- The keys of a hand control that a patient may use in bed, with wet hands or a spilt drink.
- Heights are from the top of the key board, 104 x 54 mm; positions from its centre.
- Twelve push switches on the board, 5 high, 4 x 3, pitch 20 along and 16 across.
- Case panel above: underside at 7, top at 9.5, with a 0.5 mm label on it. Holes of 11.8 mm lie over the switches.
- Keys should stand about 1 mm above the label.
- A light finger press must work each switch, and none may be held down at rest.
- Liquid entering the key holes must not reach the switches.
- Annual quantity: 1,500.

Twelve loose keys would leave twelve leaks. One silicone moulding makes all the keys and the seal, and its softness is the return spring.

A skin 1.5 mm thick lies against the panel's underside. Round its edge, a skirt stands on the board, 82 x 52 mm, outside all the switches. The mat is 7 mm high there, exactly the gap between board and panel, so the case traps it without fasteners. But nothing squeezes it: with the skirt merely standing there, a mat moulded only 0.1 mm low would leave a gap, and liquid from a key hole could creep over the skin's edge and under the skirt to the switches. The skirt's foot is therefore bonded to the board, with an unbroken bead of neutral-cure silicone over its full 1.5 mm width. The mat lies in the panel, its keys centred in their holes, when the board is fixed over it with the bead still wet, so the silicone fills any such gap. Mat and board are then replaced as one.

Each key is 11 mm across, at least 0.3 mm clear of its hole, and rises to 11 mm, 1 mm above the label. Its top edge is rounded by 0.8 mm. Underneath, a 4 mm pip ends 0.3 mm above the switch: the key rests free, yet acts almost at once.

Skirt and keys taper by a degree. The mat is pressed in a shut two-part mould and peels out.

The part in CadQuery (millimetres):

```python
"""Key mat. Keys on a skin whose skirt stands on the key board, bonded to it all round with neutral-cure silicone. The centre of the board's top lies at x = 22, y = 0, z = 30."""

import math
import cadquery as cq

RIB_DRAFT = 1
CASE_WALL = 2.5
HAND_H = 41
HAND_RECESS = 1.5
FILM_T = 0.5
KEYS_X, KEY_PITCH, KEY_GRID, KEY_D, KEY_PROUD = 22, (20, 16), (4, 3), 11, 1
KEY_BOARD_Z = 30
MAT_SIZE = (82, 52)
MAT_T = 1.5
SWITCH_H = 5
KEY_GAP = 0.3
PANEL_Z = HAND_H - HAND_RECESS
ROOF_Z = PANEL_Z - CASE_WALL
KEYS = [(KEYS_X + (i - (KEY_GRID[0] - 1) / 2) * KEY_PITCH[0], (j - (KEY_GRID[1] - 1) / 2) * KEY_PITCH[1]) for i in range(KEY_GRID[0]) for j in range(KEY_GRID[1])]


def cone(at, z0, z1, d, angle=RIB_DRAFT):
    """A key or pip that is d across at its tip, z1, and widens toward its root, z0."""
    grow = abs(z1 - z0) * math.tan(math.radians(angle))
    solid = cq.Solid.makeCone(d / 2 + grow, d / 2, abs(z1 - z0), cq.Vector(*at, z0), cq.Vector(0, 0, z1 - z0))
    return cq.Workplane(obj=solid)


def rounded_block(length, width, radius, height):
    outline = cq.Sketch().rect(length, width).vertices().fillet(radius)
    return cq.Workplane("XY", origin=(KEYS_X, 0, KEY_BOARD_Z)).placeSketch(outline).extrude(height, taper=1)


mat = rounded_block(*MAT_SIZE, 4, ROOF_Z - KEY_BOARD_Z).cut(
    rounded_block(MAT_SIZE[0] - 2 * MAT_T, MAT_SIZE[1] - 2 * MAT_T, 4 - MAT_T, ROOF_Z - KEY_BOARD_Z - MAT_T)
)
for at in KEYS:
    key = cone(at, ROOF_Z, PANEL_Z + FILM_T + KEY_PROUD, KEY_D).faces(">Z").edges().fillet(0.8)
    pip = cone(at, ROOF_Z - MAT_T, KEY_BOARD_Z + SWITCH_H + KEY_GAP, 4)
    mat = mat.union(key).union(pip)

result = mat
```
